This piece closes the gear side of a 40 x 20 mm servo and carries its mounting ears. Heights are from the rim of the housing below, whose 0.4 mm land it rests on; x runs from the case's centre. Round the land, a gasket 0.8 mm wide is squeezed from 0.5 to 0.4 mm. At x = 10 a 7 x 14 x 3.5 mm bearing starts at 9.9 mm and takes 513 N sideways, and above it a 7 mm journal, sealed by an O-ring, ends at 14.6 mm in a 5.9 mm spline that passes out. Below it turns a 17.55 mm gear, up to 5.8 mm high; a 14.1 mm wheel at x = -1 reaches 9.3 mm. The bell wheel at x = -9.7, over the motor, is 13.8 mm across its teeth, which reach 0.4 mm and can lift by 0.1 mm; its 10.6 mm bell above them reaches 5.8 mm with its hub. Bushes of 4 mm, 2.5 mm long, hold a 2.5 mm pin at x = -1 and a 2.5 mm journal at x = -9.7. Two 2 mm dowels at (-14.6, ±7.7) locate it and M2 screws at (±17.6, ±7.6) clamp it. The mount has a 40.5 x 20.5 mm cut-out and M3 screws on 49.5 x 10 mm, which react 4.4 N·m. It works in rain; we need 1,500 a year.

The bearing load and the gear that nearly fills the width set the shape. Milled 6061-T6 holds the seats at this volume without a mould. Bearing seat, bush seats and dowel holes all open downward, so one clamping cuts them and their spacing stays true.

The gear room has a 9 mm radius. That clears the large gear by about 0.2 mm and leaves a 1.0 mm side wall. The main roof is at 13 mm, but the bearing's top reaches 13.4 mm. Raised steps at 14, 15 and 15.5 mm therefore cover the bearing and make room for the shaft seal. Two pockets, one on either side of the rib that holds the bushes, thin the roof to 1.2 mm where no step lies above.

The ears are 2.4 mm thick and span 54.5 mm. Their 5 mm holes are open at the ends, so the M3 screws, with washers, can sit a little off their nominal spacing. Recesses at the corners sink all but 0.2 mm of the case screws' heads, with a small room under each head for an O-ring.

The part in CadQuery (millimetres):

```python
"""Top case."""

import math
import cadquery as cq

LENGTH, WIDTH, CORNER_R = 40, 20, 1
JOINT_GAP = 0.4
SCREW_X, SCREW_Y, RECESS_R = 17.6, 7.6, 2.6
SCREW_AT = [(i * SCREW_X, j * SCREW_Y) for i in (1, -1) for j in (1, -1)]
M2_CLEAR = 2.2
SCREW_SEAL_ROOM_D = 3.2
SCREW_SEAL_ROOM_H = 0.4
OUTPUT_X = 10
WHEEL_3_MODULE, PINION_2_TEETH, WHEEL_3_TEETH = 0.3, 12, 46
OUTPUT_GEAR_MODULE, PINION_3_TEETH, OUTPUT_GEAR_TEETH = 0.5, 10, 34
CENTRE_X = OUTPUT_X - OUTPUT_GEAR_MODULE * (OUTPUT_GEAR_TEETH + PINION_3_TEETH) / 2
MOTOR_X = CENTRE_X - WHEEL_3_MODULE * (WHEEL_3_TEETH + PINION_2_TEETH) / 2
EAR_SPAN, EAR_Z, EAR_T, EAR_R = 54.5, 4, 2.4, 0.7
EAR_HOLE_X, EAR_HOLE_Y, EAR_HOLE_D, EAR_MOUTH = 24.75, 5, 5, 2.4  # takes M3 screws with washers on the standard servo mount, 48 to 49.5 by 10
EAR_HOLE_AT = [(i * EAR_HOLE_X, j * EAR_HOLE_Y) for i in (1, -1) for j in (1, -1)]
ROOF_Z, BEVEL_H, BEVEL_ANGLE, TOP_SEAT_Z = 13, 1.6, 30, 11.6
SHIELD_Z, SHIELD_R, SHIELD_END_Y = 14, 8, 4.9  # the lower, tapered step on the roof
SPINE_Z, SPINE_R, SPINE_END_Y, SPINE_ROOT_Y, SPINE_BLEND = 15, 6.2, 3.2, 4.1, 7  # the upper, keyhole step
COLLAR_Z, COLLAR_D, SHAFT_HOLE_D = 15.5, 9.8, 6.4
STEP_END_X, STEP_EDGE, CROWN_X, CROWN_R = -18, 0.3, -9.5, 16  # both steps fall away over the motor
GEAR_ROOM_X, GEAR_ROOM_R, GEAR_ROOM_Z, BELL_ROOM_R = -7, 9, 9.8, 7.3
ROOF_POCKET_X, ROOF_POCKET_Y, ROOF_POCKET_W, ROOF_POCKET_Z = (-9, 0.5), 5.4, 4.8, 11.8  # each side of the rib that holds the bushes
SEAL_ROOM_D = 7.95
SEAL_ROOM_Z = 14.3
JOURNAL_ROOM_D = 7.3
JOURNAL_ROOM_Z = 14.8
LIGHT_PRESS = 0.01
SLIP = 0.01
REAM_ROOM, LEAD_IN = 0.6, 0.2
# outside the relief, a seat's shoulder touches the outer ring only
UPPER_BEARING_WIDTH, UPPER_BEARING_SEAT, UPPER_BEARING_RELIEF = 3.5, 14 - LIGHT_PRESS, 12  # open 687, static rating 510 N: it carries as much when stalled on a 25 mm horn that points the worst way
UPPER_BEARING_Z = 9.9
RELIEF_H = 0.3
BUSH_SEAT_D = 4
BUSH_L = 2.5
DOWEL_D, DOWEL_L, DOWEL_Z = 2, 6, -3.1  # with the pin, two m6 dowels locate the top case; they are pressed into the housing below and slip into the holes here, which are 0.01 wider
DOWEL_AT = [(-14.6, j * 7.7) for j in (1, -1)]


def level(z):
    return cq.Workplane("XY", origin=(0, 0, z))


def rounds(d, z0, z1, places=((0, 0),)):
    return level(z0).pushPoints(list(places)).circle(d / 2).extrude(z1 - z0)


def turned(points):
    """A section revolved about Z, from (diameter, height) points."""
    return (
        cq.Workplane("XZ")
        .polyline([(d / 2, z) for d, z in points])
        .close()
        .revolve(360, (0, 0, 0), (0, 1, 0))
    )


def reamed(d, mouth, end, edge=LEAD_IN):
    """A blind hole with a lead-in, and room under what is pressed in as far as end."""
    top = end + REAM_ROOM
    return turned([(0, mouth), (d + 2 * edge, mouth), (d, mouth + edge), (d, top), (0, top)])


def stadium(x0, x1, radius, z0, z1, y=0):
    return (
        level(z0)
        .center((x0 + x1) / 2, y)
        .slot2D(x1 - x0 + 2 * radius, 2 * radius)
        .extrude(z1 - z0)
    )


def shield():
    run = OUTPUT_X - STEP_END_X
    angle = math.asin(SHIELD_R / math.hypot(run, SHIELD_END_Y)) - math.atan2(SHIELD_END_Y, run)
    x, y = OUTPUT_X - SHIELD_R * math.sin(angle), SHIELD_R * math.cos(angle)
    return (
        level(ROOF_Z)
        .moveTo(x, y)
        .lineTo(STEP_END_X, SHIELD_END_Y)
        .lineTo(STEP_END_X, -SHIELD_END_Y)
        .lineTo(x, -y)
        .threePointArc((OUTPUT_X + SHIELD_R, 0), (x, y))
        .close()
        .extrude(SHIELD_Z - ROOF_Z)
        .faces(">Z").edges().chamfer(STEP_EDGE)
    )


def spine():
    return (
        level(SHIELD_Z)
        .polyline([
            (STEP_END_X, -SPINE_END_Y), (OUTPUT_X, -SPINE_ROOT_Y),
            (OUTPUT_X, SPINE_ROOT_Y), (STEP_END_X, SPINE_END_Y),
        ])
        .close()
        .extrude(SPINE_Z - SHIELD_Z)
        .union(rounds(2 * SPINE_R, SHIELD_Z, SPINE_Z, [(OUTPUT_X, 0)]))
        .edges("|Z").filter(lambda e: 0 < e.Center().x < OUTPUT_X).fillet(SPINE_BLEND)
        .faces(">Z").edges().chamfer(STEP_EDGE)
    )


case_outline = cq.Sketch().rect(LENGTH, WIDTH).vertices().fillet(CORNER_R)
case = level(JOINT_GAP).placeSketch(case_outline).extrude(ROOF_Z - BEVEL_H - JOINT_GAP)
case = case.union(level(ROOF_Z - BEVEL_H).placeSketch(case_outline).extrude(BEVEL_H, taper=BEVEL_ANGLE))

ear_mouths = (
    level(EAR_Z)
    .pushPoints([(x + math.copysign(EAR_HOLE_D / 2, x), y) for x, y in EAR_HOLE_AT])
    .rect(EAR_HOLE_D, EAR_MOUTH)
    .extrude(EAR_T)
)
ears = (
    level(EAR_Z)
    .rect(EAR_SPAN, WIDTH)
    .extrude(EAR_T)
    .edges("|Z").fillet(EAR_R)
    .cut(rounds(EAR_HOLE_D, EAR_Z, EAR_Z + EAR_T, EAR_HOLE_AT).union(ear_mouths))
)
case = case.union(ears)

# three steps on the roof, and the crown that runs them out
collar = rounds(COLLAR_D, SPINE_Z, COLLAR_Z, [(OUTPUT_X, 0)]).faces(">Z").edges().chamfer(STEP_EDGE)
case = case.union(shield()).union(spine()).union(collar)
crown = (
    cq.Workplane("XZ")
    .moveTo(CROWN_X - LENGTH / 2, ROOF_Z + CROWN_R / 2)
    .rect(LENGTH, CROWN_R)
    .extrude(WIDTH, both=True)
    .cut(
        cq.Workplane("XZ")
        .moveTo(CROWN_X, SPINE_Z - CROWN_R)
        .circle(CROWN_R)
        .extrude(WIDTH, both=True)
    )
)
case = case.cut(crown)

# the four corner recesses for screw heads
recesses = (
    level(TOP_SEAT_Z)
    .rarray(2 * (SCREW_X + RECESS_R), 2 * (SCREW_Y + RECESS_R), 2, 2)
    .rect(4 * RECESS_R, 4 * RECESS_R)
    .extrude(COLLAR_Z - TOP_SEAT_Z)
    .edges("|Z").fillet(RECESS_R)
)
case = case.cut(recesses).cut(rounds(M2_CLEAR, 0, TOP_SEAT_Z, SCREW_AT))

# rooms for the gears and seals, seats and dowel holes
case = case.cut(rounds(SCREW_SEAL_ROOM_D, TOP_SEAT_Z - SCREW_SEAL_ROOM_H, TOP_SEAT_Z, SCREW_AT))
case = case.cut(stadium(GEAR_ROOM_X, OUTPUT_X, GEAR_ROOM_R, 0, GEAR_ROOM_Z))
case = case.cut(rounds(2 * BELL_ROOM_R, 0, GEAR_ROOM_Z, [(MOTOR_X, 0)]))
for side in (1, -1):
    case = case.cut(stadium(*ROOF_POCKET_X, ROOF_POCKET_W / 2, GEAR_ROOM_Z, ROOF_POCKET_Z, side * ROOF_POCKET_Y))

seat_top = UPPER_BEARING_Z + UPPER_BEARING_WIDTH
relief_top = seat_top + RELIEF_H / 3
output_bore = turned([
    (0, GEAR_ROOM_Z),
    (UPPER_BEARING_SEAT + 2 * STEP_EDGE, GEAR_ROOM_Z),
    (UPPER_BEARING_SEAT, GEAR_ROOM_Z + STEP_EDGE),
    (UPPER_BEARING_SEAT, seat_top),
    (UPPER_BEARING_RELIEF, seat_top),
    (UPPER_BEARING_RELIEF, relief_top),
    (SEAL_ROOM_D, relief_top),
    (SEAL_ROOM_D, SEAL_ROOM_Z),
    (JOURNAL_ROOM_D, SEAL_ROOM_Z),
    (JOURNAL_ROOM_D, JOURNAL_ROOM_Z),
    (SHAFT_HOLE_D, JOURNAL_ROOM_Z),
    (SHAFT_HOLE_D, COLLAR_Z),
    (0, COLLAR_Z),
])
case = case.cut(output_bore.translate((OUTPUT_X, 0, 0)))

bush_seat = reamed(BUSH_SEAT_D, GEAR_ROOM_Z, GEAR_ROOM_Z + BUSH_L)
for x in (CENTRE_X, MOTOR_X):
    case = case.cut(bush_seat.translate((x, 0, 0)))

dowel_hole = reamed(DOWEL_D + SLIP, JOINT_GAP, DOWEL_Z + DOWEL_L + LEAD_IN)
for x, y in DOWEL_AT:
    case = case.cut(dowel_hole.translate((x, y, 0)))

result = case
```
